Hold a vibrating mesh disc at the outlet of a small water tank, and keep the water from getting round it. The disc is 16 mm across and 0.8 mm thick, works at 110 kHz, and its middle 7.6 mm must stay free. It sits in a round socket about 18.3 mm across. With the socket's floor as z = 0, a flat clamping face comes down to z = 2.7. The floor has a 6.6 mm outlet and the clamp a 7 mm one. A lead of two 0.8 mm cores leaves the disc sideways on the clamp's side, which is dry. The water stands less than 100 mm high. Each robot has two of these, so 100,000 are needed a year.

The disc has to be sealed without being gripped hard, or it can't vibrate. A soft silicone ring does both, and water doesn't harm it.

The ring is 18 mm across with a 12 mm bore. An inner groove, 16 mm across and 0.8 mm wide, takes the disc, so the lips hold only its outer 2 mm. Each lip is 1.2 mm thick. Free height is 3.2 mm, and the clamp presses it to 2.7 mm. That squeezes each lip by 0.25 mm, about 21%, enough to seal against so little water.

A 2 mm notch through one lip lets the lead out. It is on the dry side only, so the lip that faces the water is unbroken. The ring is pressed in a mould, and it is soft enough for the groove to strip off the core.

The model, in build123d:

```python
"""Atomizer seal."""

from build123d import *

DRAFT = 1.0
CUT = Mode.SUBTRACT
MIST_D, MIST_T, MIST_SEAL_D, MIST_SEAL_H, MIST_SQUEEZED = 16.0, 0.8, 18.0, 3.2, 2.7


def rise(sketch, z0, z1, mode=Mode.ADD, draft=DRAFT):
    """The sketch at z0, extruded to z1 and narrowing on the way."""
    faces = [f.moved(Location((0, 0, z0))) for f in sketch.faces()]
    extrude([f if f.normal_at().Z * (z1 - z0) > 0 else -f for f in faces], amount=abs(z1 - z0), taper=draft, mode=mode)


def oblong(w, h, r=0, points=((0, 0),)):
    with BuildSketch() as sketch:
        with Locations(*points):
            RectangleRounded(w, h, r) if r else Rectangle(w, h)
    return sketch.sketch


def turned(*points, mode=Mode.ADD):
    """A half section of (r, z) points, revolved about z."""
    with BuildSketch(Plane.XZ) as section:
        Polygon(*points, align=None)
    revolve(section.sketch, Axis.Z, mode=mode)


r, low = MIST_SEAL_D / 2, (MIST_SQUEEZED - MIST_SEAL_H) / 2
face, back = (MIST_SQUEEZED - MIST_T) / 2, (MIST_SQUEEZED + MIST_T) / 2
with BuildPart() as seal:
    turned((r - 3, low), (r, low), (r, low + MIST_SEAL_H), (r - 3, low + MIST_SEAL_H), (r - 3, back), (MIST_D / 2, back), (MIST_D / 2, face), (r - 3, face))
    rise(oblong(2, 5, 0, [(0, r - 1.5)]), low + MIST_SEAL_H, back, CUT, 0)  # way for the lead, in the dry lip

result = seal.part
```
